- Keeps the front of a model aircraft's foam hatch from lifting; a latch holds the rear.
- Datum: front end of the hatch's straight sill, x aft along the sill, z up.
- The hatch offers a flat foam pad at z = 0, 24 mm wide, from x = -23 to 12.
- Ahead of x = -24 the body's foam overhangs. It can take a slot below z = 0, up to 30 mm wide and 6 mm deep, as far forward as x = -45.
- The hatch goes in nose first, tipped up, then swings down. This happens at every battery change.
- Air at 20 m/s lifts the hatch with about 7 N, half of it at the front.
- 3,000 a year.

Foam alone would wear at an edge that is pushed home at every battery change, so the tongue is a separate plate of 3 mm plywood, laser-cut and glued under the pad.

It is 53 mm long and 24 mm wide. The rear 35 mm covers the whole pad, which gives 840 mm² of glue. The front 18 mm reaches under the body's overhang. Even with all 3.5 N at the tip, the bending is 3.5 × 18 = 63 N mm on a section modulus of 36 mm³, under 2 MPa. The thickness is there for handling, not for the air load.

The front corners narrow by 3 mm a side over 5 mm, so the tongue finds its slot while the hatch is still tipped. All corners are rounded.

The model, in OpenSCAD:

```openscad
// Hatch tongue. X is the brief's; z = 0 here is the underside, which lies 3 mm
// below the brief's datum once the plate is glued under the pad.

$fn = 96;

PLY = 3;
start = -41;
end = 12;
width = 24;
corner = 2;

// An outline from its right half.
module both_sides(edge) {
    polygon(concat(
        [for (p = edge) [p[0], -p[1]]],
        [for (i = [len(edge) - 1 : -1 : 0]) edge[i]]
    ));
}

// The outline with round corners.
module outline(corner) {
    offset(r = corner) offset(delta = -corner) children();
}

linear_extrude(PLY)
    outline(corner)
        both_sides([[start, width / 2 - 3], [start + 5, width / 2], [end, width / 2]]);
```
